Two of these carry a spring cylinder on its pivot pins, one on each side, so we need 400 a year. Distances are from the cylinder's axis, along the pivot.

The boss is welded into a Ø72 port in a steel tube whose wall runs from 101.5 to 109.5. Inside the tube a Ø198 piston passes. Outside, the machine's cheek begins at 130. The boss holds a pressed bush, 50 bore, 55 outside and 25 long, on a fixed Ø50 pin that ends at 105 and steps up to Ø60 at 129.5. The two bushes must line up across the cylinder.

The cylinder pulls with up to 26 kN, shared by both sides, and rocks through as much as 32° as the arm moves.

Each boss carries 13 kN. The pin fills 23 mm of the bush, so that is 13,000 / (50 × 23) = 11 MPa, low for a bush that only rocks.

The piece is a short ring, turned from hollow bar in S355 so that it welds to the tube. It runs from 101 to 128, which leaves 2 mm to the piston inside and, outside, 2 mm to the cheek and 1.5 mm to the pin's shoulder. Its 71.9 mm outside drops into the port with little play. The wall round the bush is 8.4 mm thick.

The ring is welded in with a plain 52 mm bore. The bush's seat, 55 mm in diameter and 25 mm deep with a 0.8 mm lead-in, is bored afterwards. Behind it a 2 mm lip with a 52 mm opening is left, which stops the bush from being pressed through towards the piston.

Welding pulls the bosses out of line, so the seats are finished afterwards, both in one line through the welded shell. A ring turned with its seat already at the full 55 mm would leave no metal for that. The plain 52 mm bore leaves 1.5 mm a side.

The part in FreeCAD (millimetres):

```python
"""Trunnion boss."""

import FreeCAD as App
import Part
from FreeCAD import Vector

LEAD = 0.8  # lead-in chamfers, and those of open holes
BOSS_D, BOSS_FROM, BOSS_TO = 72, 101, 128
TRUNNION_BUSH = (50, 55, 25)

WELD_GAP = 0.1

height = BOSS_TO - BOSS_FROM
base = Vector(0, 0, BOSS_FROM)
outside = Part.makeCylinder((BOSS_D - WELD_GAP) / 2, height, base)
inside = Part.makeCylinder((TRUNNION_BUSH[1] - 3) / 2, height, base)  # the bush's seat is bored after welding, in line with the other boss's
boss = outside.cut(inside)

# Each free corner is chamfered
rims = [e for e in boss.Edges if isinstance(e.Curve, Part.Circle)]
result = boss.makeChamfer(LEAD, rims)
Part.show(result)
```
